An axial impeller in a pool robot throws 15 m³ of water an hour straight up through the top cover. It needs a close ring round it. Datum: the impeller's axis, heights from the tops of three screw bosses.

- Bosses: for 3.5 mm screws, evenly spaced at a radius of 27 mm, standing on the motor's housing. The housing's top is 12.8 mm below them, and water enters through that gap.
- Impeller: 61 mm across, with its blades from 7.4 to 26.6 mm up. Its hub is 13 mm across and begins at 4 mm. It turns at 2,800 rpm and goes in from above after this part.
- Top cover: underside at 27.5 mm, with an opening of 64 mm. It is lowered on later and must not press on the ring.
- Pressure across the impeller is about 0.02 bar.
- Chlorinated water with fine grit.
- One for each robot, 20,000 a year.

Leakage past the blade tips costs flow, while grit and moulding tolerances need room. The bore widens from 63 to 63.7 mm, which leaves 1.1 to 1.3 mm round the tips. The taper is the mould's draft, and it opens toward the outlet.

The ring is 27.2 mm high and stops 0.3 mm under the cover, so it closes the path without carrying the cover. Its wall tapers from 2.8 to 2.1 mm, and a flange at the foot, 2.2 mm thick, keeps it round.

The bosses lie inside the bore, so three lugs, 2.5 mm thick, reach inward to them. They block about 9% of the entry. The screw heads on them end 2 mm below the blades.

The impeller's thrust goes into its shaft. The pressure only pushes the ring's wall outward, with at most 3.4 N across its width (0.002 N/mm² × 63.4 mm × 27.2 mm), so ABS is enough. It is moulded with a straight pull, parted at the flange.

CAD program (OpenSCAD, mm):

```openscad
// Pump duct.

$fn = 192;

WALL = 2.5;
POCKET_Z = 186;
DUCT_Z = 156;
DUCT_R = 31.7;
DUCT_SCREW = 27;
DUCT_H = POCKET_Z - WALL - 0.3 - DUCT_Z;

EAR_R = 4;  // rounding of the ear's inner corners
eps = 0.01;

// A screw ear along +x, widening towards the duct wall.
module ear() {
    x0 = DUCT_SCREW - 4.5;
    x1 = DUCT_R + 1;
    flare = atan((6 - 4.5) / (x1 - x0));
    y = 4.5 - EAR_R * tan(45 - flare / 2);

    linear_extrude(WALL)
        hull() {
            for (side = [-1, 1])
                translate([x0 + EAR_R, side * y])
                    circle(EAR_R);
            polygon([[x0 + EAR_R, 0], [x1, -6], [x1, 6]]);
        }
}

module duct() {
    difference() {
        union() {
            rotate_extrude()
                polygon([
                    [DUCT_R - 0.2, 0],
                    [DUCT_R + 5, 0],
                    [DUCT_R + 5, 2.2],
                    [DUCT_R + 2.6, 2.2],
                    [DUCT_R + 2.25, DUCT_H],
                    [DUCT_R + 0.15, DUCT_H]
                ]);
            for (k = [0:2])
                rotate([0, 0, 90 + 120 * k])
                    ear();
        }
        for (k = [0:2])
            rotate([0, 0, 90 + 120 * k])
                translate([DUCT_SCREW, 0, -eps])
                    cylinder(d = 3.9, h = WALL + 2 * eps);
    }
}

duct();
```
